Two small gearmotors in a ball launcher each need a pinion, and one part must serve both: 40,000 a year.

The shaft is plastic, 5.4 mm across with two flats 3.7 mm apart, and 8.5 mm long. It has no screw hole that we can use, so nothing but the pinion itself can keep it on. A 7.2 mm collar stands 0.7 mm off the gearbox face, which is the datum.

The mating wheels are acetal, module 0.8, 20°, with a profile shift of -0.3. One has 60 teeth at a centre distance of 30 mm and lies 1.2 to 6.2 mm above the face. The other has 50 teeth at 26 mm and lies 1.5 to 6.5 mm above it. An arm passes 8.2 mm above the face, and 5 mm to the side of the shaft, whose end it would otherwise hit.

Torque is 0.08 N·m running and 0.165 N·m stalled, at up to 75 rpm, in both directions. Dry rooms, no relubrication.

Both centre distances give 15 teeth. So few teeth would be undercut, so the pinion takes a profile shift of +0.3, which also cancels the wheels' -0.3 and keeps the centre distances.

It is injection moulded in PA6, which runs well against acetal and stretches over a shaft without cracking. Stalled, a tooth carries 0.165 N·m / 6 mm = 27.5 N. Over 5 mm of contact that is roughly 27.5/(5 x 0.8 x 0.3) = 23 MPa at the root, which nylon bears for the moments that a stall lasts.

The width is 6.5 mm. Standing 0.2 mm off the collar, the pinion covers 0.9 to 7.4 mm above the face, so it spans either wheel and stays under the arm.

The bore follows the shaft's two flats and is 0.1 mm smaller all over, held to ±0.04 mm. That leaves at least 0.06 mm of grip, needed because nylon swells as it takes up moisture. About 2.6 mm of plastic remains between bore and tooth root.

CAD program (build123d, mm):

```python
"""Pinion. Its lower end is at z = 0, which lies 0.9 mm above the gearbox face."""

import math
from build123d import *

MODULE = 0.8
PINION_TEETH = 15
PROFILE_SHIFT = 0.3
BACKLASH = 0.2
PINION_WIDTH = 6.5
OUTPUT_D = 5.4
OUTPUT_FLATS = 3.7
PINION_GRIP = 0.1


def polar(radius, angle, about=(0, 0)):
    return about[0] + radius * math.cos(math.radians(angle)), about[1] + radius * math.sin(math.radians(angle))


def flatted(diameter, flats, at=(0, 0), angle=0, corner=0):
    """A circle with two flats."""
    with BuildSketch() as face:
        with Locations(Location(at, angle)):
            Circle(diameter / 2)
            Rectangle(2 * diameter, flats, mode=Mode.INTERSECT)
        if corner:
            fillet(face.edges().filter_by(GeomType.LINE).vertices(), corner)
    return face.sketch


def gear_face(teeth, shift):
    """Involute spur gear of 20 degrees pressure angle, with a tooth on +x."""
    pressure, pitch_r = math.radians(20), MODULE * teeth / 2
    base_r, root_r, tip_r = pitch_r * math.cos(pressure), pitch_r - MODULE * (1.25 - shift), pitch_r + MODULE * (1 + shift)
    at_pitch = (MODULE * (math.pi / 2 + 2 * shift * math.tan(pressure)) - BACKLASH / 2) / (2 * pitch_r)

    def half_angle(r):
        roll = math.acos(min(base_r / r, 1))
        return math.degrees(at_pitch + math.tan(pressure) - pressure - math.tan(roll) + roll)

    radii, step = (root_r, (root_r + tip_r) / 2, tip_r), 360 / teeth
    with BuildSketch() as face:
        with BuildLine():
            for k in range(teeth):
                rising, falling = ([polar(r, k * step + side * half_angle(r)) for r in radii] for side in (-1, 1))
                ThreePointArc(*rising)
                Line(rising[-1], falling[-1])
                ThreePointArc(*falling)
                Line(falling[0], polar(root_r, (k + 1) * step - half_angle(root_r)))
        make_face()
    return face.sketch


with BuildPart() as pinion:
    extrude(gear_face(PINION_TEETH, PROFILE_SHIFT), PINION_WIDTH)
    extrude(flatted(OUTPUT_D - PINION_GRIP, OUTPUT_FLATS - PINION_GRIP), PINION_WIDTH, mode=Mode.SUBTRACT)  # TT gearmotor shaft

result = pinion.part
```
